One hub has to serve all four wheels of a light wooden toy: 200,000 a year.

Datum: the wheel's inner edge, z outward along the axle.
- Axle: 2 mm steel with a knurled end, pushed in by thumb from the inner side. It must stop at z = 4.8, since that sets the track.
- Tyre: soft, 26 mm outside. Its bore is 22.1 mm up to z = 5.2, then 19.8 mm up to z = 6.5. It must grip without glue.
- Front wheels only: a small band pulley pushes onto the hub's inner end, between z = -2.4 and -0.2. Its socket is 4.96 mm round with flats 4.16 apart, and it turns the wheel with 1.5 N mm.
- Rear wheels: a wooden plate stands at z = -3.2 when the axle is centred. The axle is free to slide endwise, and only the hubs' inner ends stop it against the plates. They need some play there and must not bind.

Each wheel carries about 0.3 N. It should look like a spoked wheel. Indoor use.

Thumb force governs the bore. It is 7.2 mm deep, but only the last 1.7 mm is tight, at 1.95 mm; the rest guides the axle. The closed bottom at z = 4.8 is the stop.

I mould the hub in polypropylene, which gives a little under the knurl. The boss is 5 mm across and ends at z = -2.4, so it stands 0.8 mm clear of the rear plate when the axle is centred. The axle can slide that far to either side; then the boss touches the plate and stops it. A side push of 0.3 N, rubbing at a radius of 2.2 mm with a friction of 0.3, drags by 0.2 N mm. At the tyre's 13 mm that is 0.015 N, which the floor's grip easily overcomes. The boss's last 2.2 mm has two flats, 4.2 mm apart. They are 0.04 mm tight in the band pulley's socket and carry its torque. On the rear wheels they do nothing, but one hub needs only one mould.

The tyre's seat is 22.6 mm across, so it stretches the tyre by 0.5 mm. Only a land 2.8 mm wide has the full diameter; the barrel tapers away on both sides for draft.

Five spokes with windows between them make the face. Behind each a thin rib ties the boss to the 1 mm barrel.

The part in FreeCAD (millimetres):

```python
"""Wheel hub."""

import math
import FreeCAD as App
import Part
from FreeCAD import Vector

ROD_D = 2  # toy shaft wire
PRESS_HOLE = ROD_D - 0.05  # for a knurled rod's end
PRESS_LAND = 1.7  # only so much of a bore is tight, so that a thumb's 40 N press the rod home
GUIDE_HOLE = ROD_D + 0.02  # the rest of that bore guides the rod, and is drafted from this size
LEAD_IN = 0.3
DRAFT, FINE_DRAFT = 1, 0.6  # degrees, on walls and on pins and ribs
WHEEL_W = 6.5
AXLE_FLOOR = 4.8  # the bottom of the hub's bore, on which all four wheels stop
BARREL_D, BARREL_L, BARREL_WALL = 22.6, 5.2, 1
FACE_D, FACE_T, FACE_LIP = 19.6, 1.4, 1
TYRE_SEAT = 2.8
HUB_BOSS = (5, -2.4)  # diameter, where it begins; the rear ones stand 0.8 clear of the plates when their axle is centred
SPIGOT = (4.2, 2.2)  # two flats on the boss's end: across them, length
SPOKES = 5
SPOKE_RELIEF, RELIEF_SLOPE = 0.3, 64  # depth, and its flanks' angle to the axle
SPOKE_GROOVE = (5.6, 1.5, 5.2)  # length, width, radius of its middle
SPOKE_DISH = [(2, 0), (7.3, -3.6), (8.1, 0), (7.3, 3.6)]
SPOKE_WINDOW = [(4.6, -0.7), (6.6, -2.1), (7.2, 0), (6.6, 2.1), (4.6, 0.7)]
RIB_T, RIB_FOOT = 1.15, 1.5

AXIS = Vector(0, 0, 1)


def polygon(points):
    """A closed wire through the points."""
    return Part.makePolygon(points + points[:1])


def turned(profile):
    """A solid of revolution about z, from (radius, z) points."""
    face = Part.Face(polygon([Vector(r, 0, z) for r, z in profile]))
    return face.revolve(Vector(0, 0, 0), AXIS, 360)


def tapered(outline, top, depth, taper):
    """A prism from z = top downward that narrows by the taper; its convex outline runs counterclockwise."""
    inset = depth * math.tan(math.radians(taper))
    corners = [Vector(x, y, top) for x, y in outline]
    foot = []
    for i, corner in enumerate(corners):
        a = (corner - corners[i - 1]).normalize()
        b = (corners[(i + 1) % len(corners)] - corner).normalize()
        foot.append(corner + (b - a) * (inset / a.cross(b).z) - Vector(0, 0, depth))
    return Part.makeLoft([polygon(corners), polygon(foot)], True, True)


def rectangle(x, length, width):
    """Corners of a rectangle that begins at x and is centred on the x axis."""
    return [(x, -width / 2), (x + length, -width / 2), (x + length, width / 2), (x, width / 2)]


def around(shape, start=0):
    """One copy of the shape for each spoke."""
    return [shape.rotated(Vector(0, 0, 0), AXIS, start + i * 360 / SPOKES) for i in range(SPOKES)]


def flatted(diameter, flats):
    """A round with two flats, which face +y and -y."""
    r, y = diameter / 2, flats / 2
    x = math.sqrt(r ** 2 - y ** 2)
    return Part.Face(Part.Wire([
        Part.Arc(Vector(x, -y, 0), Vector(r, 0, 0), Vector(x, y, 0)).toShape(),
        Part.LineSegment(Vector(x, y, 0), Vector(-x, y, 0)).toShape(),
        Part.Arc(Vector(-x, y, 0), Vector(-r, 0, 0), Vector(-x, -y, 0)).toShape(),
        Part.LineSegment(Vector(-x, -y, 0), Vector(x, -y, 0)).toShape()]))


def press_bore(depth):
    """Room for a rod that is pushed in from z = 0 toward +z: lead-in, guide, and a short tight land at the bottom."""
    guide, tight, guide_end = GUIDE_HOLE / 2, PRESS_HOLE / 2, depth - PRESS_LAND - LEAD_IN
    mouth = guide + (guide_end - LEAD_IN) * math.tan(math.radians(FINE_DRAFT))
    return turned([
        (0, 0), (mouth + LEAD_IN, 0), (mouth, LEAD_IN), (guide, guide_end),
        (tight, depth - PRESS_LAND), (tight, depth), (0, depth)])


HUB_FACE = WHEEL_W - 0.2  # the spokes lie just inside the lip
HUB_CEILING = HUB_FACE - FACE_T

barrel, face, boss = BARREL_D / 2, FACE_D / 2, HUB_BOSS[0] / 2
lean = BARREL_L * math.tan(math.radians(DRAFT))
hub = turned([
    (barrel - BARREL_WALL - lean, 0), (barrel - lean, 0), (barrel, (BARREL_L - TYRE_SEAT) / 2), (barrel, (BARREL_L + TYRE_SEAT) / 2),
    (barrel - lean, BARREL_L), (face, BARREL_L), (face - lean / 2, WHEEL_W),
    (face - FACE_LIP, WHEEL_W), (face - 1.5 * FACE_LIP, HUB_FACE), (0, HUB_FACE), (0, HUB_BOSS[1]),
    (boss, HUB_BOSS[1]), (boss + lean, HUB_CEILING), (face - FACE_LIP - lean, HUB_CEILING),
    (face - FACE_LIP, BARREL_L - BARREL_WALL), (barrel - BARREL_WALL - 2 * lean, BARREL_L - BARREL_WALL)])

# a rib behind each spoke
rib = tapered(rectangle(boss - 0.5, barrel - BARREL_WALL - boss + 1, RIB_T), BARREL_L, BARREL_L - RIB_FOOT, FINE_DRAFT)
hub = hub.fuse(around(rib)).removeSplitter()

# a dish between the spokes, and a groove down each
dish = tapered(SPOKE_DISH, HUB_FACE, SPOKE_RELIEF, RELIEF_SLOPE)
length, width, radius = SPOKE_GROOVE
groove = tapered(rectangle(radius - length / 2, length, width), HUB_FACE, SPOKE_RELIEF, RELIEF_SLOPE)
hub = hub.cut(around(dish, 180 / SPOKES) + around(groove))

window = Part.Face(polygon([Vector(x, y, HUB_FACE) for x, y in SPOKE_WINDOW])).extrude(Vector(0, 0, -FACE_T))
window = window.makeFillet(0.4, [e for e in window.Edges if e.BoundBox.ZLength > FACE_T / 2])
hub = hub.cut(around(window, 180 / SPOKES))

# spigot for the axle pulley
boss_end = Vector(0, 0, HUB_BOSS[1])
spigot = flatted(HUB_BOSS[0], SPIGOT[0]).extrude(Vector(0, 0, SPIGOT[1])).translated(boss_end)
hub = hub.cut(Part.makeCylinder(HUB_BOSS[0], SPIGOT[1], boss_end))
hub = hub.fuse(spigot).removeSplitter()
hub = hub.makeChamfer(LEAD_IN, [e for e in hub.Edges if e.CenterOfMass.z < HUB_BOSS[1] + 0.01])

hub = hub.cut(press_bore(AXLE_FLOOR - HUB_BOSS[1]).translated(boss_end))

result = hub.removeSplitter()
Part.show(result)
```
